Each end of a robot's sheet-steel body needs a piece that closes it and joins floor, side walls and sloping top. The datum is the middle of the end face's lower outside edge, level with the floor's underside; sizes in mm.
- The end face is 190 wide.
- The side walls' outsides lie 212 to each side. The body's outline reaches them 93 behind the end face; their sheet begins at 94.2, clear of the corner faces' thickness.
- The floor is 1.52 thick, and its edge follows the same outline one sheet further in.
- The top cover slopes at 35°, rising away from the end. Its underside is 73.5 high at the end face and about 138 where the side walls begin.
- All neighbours are welded steel, painted together afterwards.
- No working load, but knocks against walls at up to 0.87 m/s.
- Indoor use; 24 a year.

Joining a 190 mm end face to walls 424 mm apart over a depth of 93 mm calls for two corner faces turned back by 38.5°. I make all three faces from one laser-cut strip of 1.52 mm DC01 with two bends, so the corners most likely to be knocked are folded metal and not weld.

The lower edge is straight and stands outside the floor's edge, which gives a seam that can be reached from below. The upper edge is level across the end face at 73.5 mm. On each corner face it climbs to 138.4 mm, so that it meets the underside of the 35° cover along its whole length.

The piece is symmetrical, so the same one fits both ends. It has no holes or flanges; the weld to its neighbours stiffens its edges.

CAD program (OpenSCAD, mm):

```openscad
// Nose. End face with both corner faces; the origin lies under the middle of its outside.

$fn = 96;

SHEET = 1.52;
BODY_W = 424;
BODY_L = 720;
FLOOR_Z = 80;
TOP_Z = 250;
TOP_L = 448;
SIDE_L = 534;
NOSE_W = 190;
SLOPE = 35;
BODY_H = TOP_Z - FLOOR_Z;
CORNER = atan2(BODY_L - SIDE_L, BODY_W - NOSE_W);

// Height of the top cover's underside over the floor's, where it slopes; y counts from the middle of the body, BODY_L / 2 behind the end face.
function under_hood(y) = BODY_H - SHEET / cos(SLOPE) - (y - TOP_L / 2) * tan(SLOPE);

run = (BODY_W - NOSE_W) / 2;
back = (BODY_L - SIDE_L) / 2;
length = sqrt(run * run + back * back);
bend = 2 * SHEET * tan(CORNER / 2);
low = under_hood(BODY_L / 2 - SHEET * sin(SLOPE));
high = under_hood(SIDE_L / 2 - SHEET * sin(SLOPE) * pow(cos(CORNER), 2));
steps = ceil($fn * CORNER / 360);

// Right half of one skin of the sheet, from its free end to the end face; r is the skin's bend radius.
function skin(r) = concat(
    [[BODY_W / 2 + (r - 2 * SHEET) * sin(CORNER), -back + (r - 2 * SHEET) * cos(CORNER)]],
    [for (i = [0 : steps])
        let (a = 90 - CORNER + CORNER * i / steps)
        [NOSE_W / 2 - bend + r * cos(a), -2 * SHEET + r * sin(a)]]
);

function reversed(points) = [for (i = [len(points) - 1 : -1 : 0]) points[i]];

function mirrored(points) = [for (p = reversed(points)) [-p[0], p[1]]];

// Section of bent sheet, with the sheet's thickness as inside radius.
module folded() {
    outside = skin(2 * SHEET);
    inside = skin(SHEET);
    polygon(concat(outside, mirrored(outside), reversed(mirrored(inside)), reversed(inside)));
}

// Sloping top of a corner face, rooted in the wall below it.
module gable() {
    translate([NOSE_W / 2, 0, 0])
        rotate([0, 0, -CORNER])
            rotate([90, 0, 0])
                linear_extrude(SHEET)
                    polygon([[bend, low], [length, low - SHEET], [length, high]]);
}

union() {
    linear_extrude(low) folded();
    gable();
    mirror([1, 0, 0]) gable();
}
```
